Two gearmotors lie end to end on a sumo robot's steel deck and must be held down. Datum: deck's top face, midway between the wheels; front is -y, mm.

1. Motor section: 15.5 round with flats 12 apart, lying on a flat. Cans run from x = ±3.5 to ±22, gearbox rear plates to ±23; beyond these the gearboxes are open, with pillars and gears up to z = 11.3. Solder tags face the middle; their leads leave forward.
2. Each motor reacts 0.07 N m and must not slide along x.
3. A rubber pad, 13 x 6 x 1.5, presses on each can when squeezed to 1.2.
4. Deck holes for M2.5 screws from below: (±18.3, ±10.6).
5. A 1.2 sheet cover goes on top, with M3 screws at x = ±6.1 and ±18.3, y = -10.6.
6. Room, cover included: y from -14.5 to 15, below z = 23; the hubs begin at x = ±25.5. From x = 9.5 outward on the +x side, the battery's plug and a USB plug pass over the front: stay below z = 19.7 at y = -14.5, rising 22° to the rear.
7. 120 a year.

Screws pulled tight must not crush the thin cans, so the holder's feet bear on the deck and only the pads press on the motors. The pad recess is 13.2 mm high over a 12 mm can, which squeezes the pad to 1.2 mm.

It is milled from 6061 bar to 48 x 26.7 x 17.8 mm: underside, top, then the rear slope. Aluminium takes the threads directly, M2.5 7 mm deep from below and M3 6 mm deep from above.

A 15.7 mm channel, 11.4 mm high, runs right through. Two seats 20 mm long are cut 0.7 mm higher. The lower roof left between them and at each end stops can and gearbox plate. The flat ends stand 0.25 mm off, but the seats' rounded corners stop the motor first, after 0.1 mm.

A 6 mm slot lets the leads out forward. Scallops in the front leave a boss under each cover screw. The 40° slope keeps 2 mm of metal above the seats.

The part in FreeCAD (millimetres):

```python
"""Motor holder."""

import math

import FreeCAD as App
import Part
from FreeCAD import Vector

AXLE_Z = 6
SHEET = 1.21  # 18 gauge
M25 = 2.5
M3 = 3
TAIL_W = 48
MOTOR_FLATS = 2 * AXLE_Z
MOTOR_CAN = 18.5
GEARBOX_PLATE = 1
MOTOR_REAR_X = 3.5
HOLDER_FRONT, HOLDER_REAR = -13.5, 13.2
CHANNEL_W, CHANNEL_Z, CHANNEL_LEAD_IN = 15.7, 11.4, 0.5
SEAT_W, SEAT_Z, SEAT_CORNER_R, SEAT_PLAY = 14.4, MOTOR_FLATS + 0.1, 2.5, 0.25
SEAT_L = MOTOR_CAN + GEARBOX_PLATE + 2 * SEAT_PLAY  # between the stop in the middle and a lip outside the gearbox's rear plate
SEAT_X = MOTOR_REAR_X + (MOTOR_CAN + GEARBOX_PLATE) / 2
MOTOR_PAD_T = 1.5
MOTOR_PAD_SQUEEZE = 0.3
PAD_ROOM_L, PAD_ROOM_W, PAD_ROOM_Z = 16, 8, MOTOR_FLATS + MOTOR_PAD_T - MOTOR_PAD_SQUEEZE
SCALLOP_R, SCALLOP_Y = 3.3, -12.8
LEAD_SLOT_W = 6
HOLDER_THREAD, COVER_THREAD = 7, 6
COVER_Z = 19
COVER_CREASE = 4.5
COVER_SLOPE = 40
EAR_PITCH = 12.2
EAR_Y = -10.6
COVER_SCREWS = [(k * EAR_PITCH, EAR_Y) for k in (-1.5, -0.5, 0.5, 1.5)]
HOLDER_SCREWS = [(s * 1.5 * EAR_PITCH, y) for y in (EAR_Y, -EAR_Y) for s in (1, -1)]
HOLDER_TOP = COVER_Z - SHEET
HOLDER_CREASE = COVER_CREASE - 1


def both_sides(half):
    """A closed outline from its +x half."""
    return [*half, *((-x, y) for x, y in reversed(half))]


def across(outline):
    """A bar over the full width from its (y, z) outline."""
    points = [Vector(-TAIL_W / 2, y, z) for y, z in outline]
    return Part.Face(Part.makePolygon(points + points[:1])).extrude(Vector(TAIL_W, 0, 0))


def scallop(x):
    front = SCALLOP_Y - 2 * SCALLOP_R
    left, right = Vector(x - SCALLOP_R, SCALLOP_Y, 0), Vector(x + SCALLOP_R, SCALLOP_Y, 0)
    front_left, front_right = Vector(x - SCALLOP_R, front, 0), Vector(x + SCALLOP_R, front, 0)
    outline = Part.Wire([
        Part.Arc(right, Vector(x, SCALLOP_Y + SCALLOP_R, 0), left).toShape(),
        Part.LineSegment(left, front_left).toShape(),
        Part.LineSegment(front_left, front_right).toShape(),
        Part.LineSegment(front_right, right).toShape(),
    ])
    return Part.Face(outline).extrude(Vector(0, 0, HOLDER_TOP))


def rounded_box(x, length, width, height):
    box = Part.makeBox(length, width, height, Vector(x - length / 2, -width / 2, 0))
    return box.makeFillet(SEAT_CORNER_R, [e for e in box.Edges if e.BoundBox.ZLength > height / 2])


rear_top = HOLDER_TOP - (HOLDER_REAR - HOLDER_CREASE) * math.tan(math.radians(COVER_SLOPE))
holder = across([
    (HOLDER_FRONT, 0),
    (HOLDER_REAR, 0),
    (HOLDER_REAR, rear_top),
    (HOLDER_CREASE, HOLDER_TOP),
    (HOLDER_FRONT, HOLDER_TOP),
])
for k in range(-2, 3):  # leaves a boss under each ear of the cover
    holder = holder.cut(scallop(k * EAR_PITCH))
holder = holder.cut(across(both_sides([(CHANNEL_W / 2 + CHANNEL_LEAD_IN, 0), (CHANNEL_W / 2, CHANNEL_LEAD_IN), (CHANNEL_W / 2, CHANNEL_Z)])))
for length, width, roof in ((SEAT_L, SEAT_W, SEAT_Z), (PAD_ROOM_L, PAD_ROOM_W, PAD_ROOM_Z)):
    for x in (-SEAT_X, SEAT_X):
        holder = holder.cut(rounded_box(x, length, width, roof))
holder = holder.cut(Part.makeBox(LEAD_SLOT_W, -HOLDER_FRONT, CHANNEL_Z, Vector(-LEAD_SLOT_W / 2, HOLDER_FRONT, 0)))
for x, y in HOLDER_SCREWS:
    holder = holder.cut(Part.makeCylinder(M25 / 2, HOLDER_THREAD, Vector(x, y, 0)))
for x, y in COVER_SCREWS:
    holder = holder.cut(Part.makeCylinder(M3 / 2, COVER_THREAD, Vector(x, y, HOLDER_TOP - COVER_THREAD)))

result = holder.removeSplitter()
Part.show(result)
```
